A seated exercise machine stands on a low welded floor frame. This part is its left floor leg, which runs forward from the rear foot and splays 16° outward.

Datum: the middle of the leg's rear end, on the rear foot's front face. Distances run along the leg.

- Weld to the rear foot, a 40 mm square tube lying across the machine at the same height.
- Two 40 mm square cross members are welded to the inner side, centred at 306 and 520 mm.
- A rubber foot, 50 mm across with an M8 stud, is fixed below at 825 mm. It may push up with 1,200 N.
- End the leg 30 to 60 mm beyond the foot's centre.
- A side cover is held by 4.2 mm tapping screws at 220 and 540 mm, outer side, mid-height.
- A scuff cap is held by one such screw at 790 mm, inner side.
- Indoor use, wet cleaning. 120 a year.

The leg is a beam with its worst load at the front foot. From the edge of the front cross member to the foot is about 285 mm, so the moment is 1,200 N × 285 mm = 342 N m. A 40 × 40 × 2 mm box tube has a section modulus of about 3,500 mm³, which gives roughly 100 MPa. Mild steel S235 carries that and welds easily. Wet cleaning would rust it, so the frame is painted after welding. The 40 mm size also lies flush with the rear foot and cross members.

The tube is sawn with a 16° mitre at the rear, so its side walls meet the rear foot's flat face without a gap. Its top and bottom walls face that tube's 4 mm corners, and the weld fills the groove there, 0.5 mm wide at the wall's inside and 4 mm at its outside. At 865 mm long, it reaches 15 mm past the rubber foot's front edge. The rubber foot is wider than the tube and stands out 5 mm on each side.

A 2 mm wall is too thin for an M8 thread. An 11 mm hole in the lower wall takes a blind rivet nut instead. The cover and cap screws cut their own threads in 3.4 mm pilots, each through one wall only.

The model, in CadQuery:

```python
"""Left leg."""

import math
import cadquery as cq

TAPPING_PILOT = 3.4
TUBE, TUBE_WALL, TUBE_R = 40, 2, 4
RIVET_HOLE = 11
SPLAY = 16
LEFT_LEG_L = 865
LEG_PAD = 825
LEG_SKIRT_SCREWS = (220, 540)
CAP_SCREW = 790


def rounded_bar(start, end, size, radius):
    return (
        cq.Workplane("YZ", origin=(start, 0, 0))
        .rect(size, size)
        .extrude(end - start)
        .edges("|X")
        .fillet(radius)
    )


def box_tube(start, end, size=TUBE):
    """Square tube along x."""
    bore = rounded_bar(start, end, size - 2 * TUBE_WALL, TUBE_R - TUBE_WALL)
    return rounded_bar(start, end, size, TUBE_R).cut(bore)


def leg(length):
    """The tube with its mitre, the hole for the rubber foot's rivet nut and the pilots for the side cover."""
    lean = TUBE * math.tan(math.radians(SPLAY))
    mitre = (
        cq.Workplane("XY")
        .polyline([(-2 * TUBE, -TUBE), (-lean, -TUBE), (lean, TUBE), (-2 * TUBE, TUBE)])
        .close()
        .extrude(TUBE, both=True)
    )
    rivet_hole = (
        cq.Workplane("XY", origin=(LEG_PAD, 0, -TUBE / 2))
        .circle(RIVET_HOLE / 2)
        .extrude(TUBE / 2)
    )
    skirt_pilots = (
        cq.Workplane("XZ", origin=(0, TUBE / 2, 0))
        .pushPoints([(along, 0) for along in LEG_SKIRT_SCREWS])
        .circle(TAPPING_PILOT / 2)
        .extrude(TUBE / 2)
    )
    return box_tube(-TUBE, length).cut(mitre).cut(rivet_hole).cut(skirt_pilots)


cap_pilot = (
    cq.Workplane("XZ", origin=(CAP_SCREW, 0, 0))
    .circle(TAPPING_PILOT / 2)
    .extrude(TUBE / 2)
)

result = leg(LEFT_LEG_L).cut(cap_pilot)
```
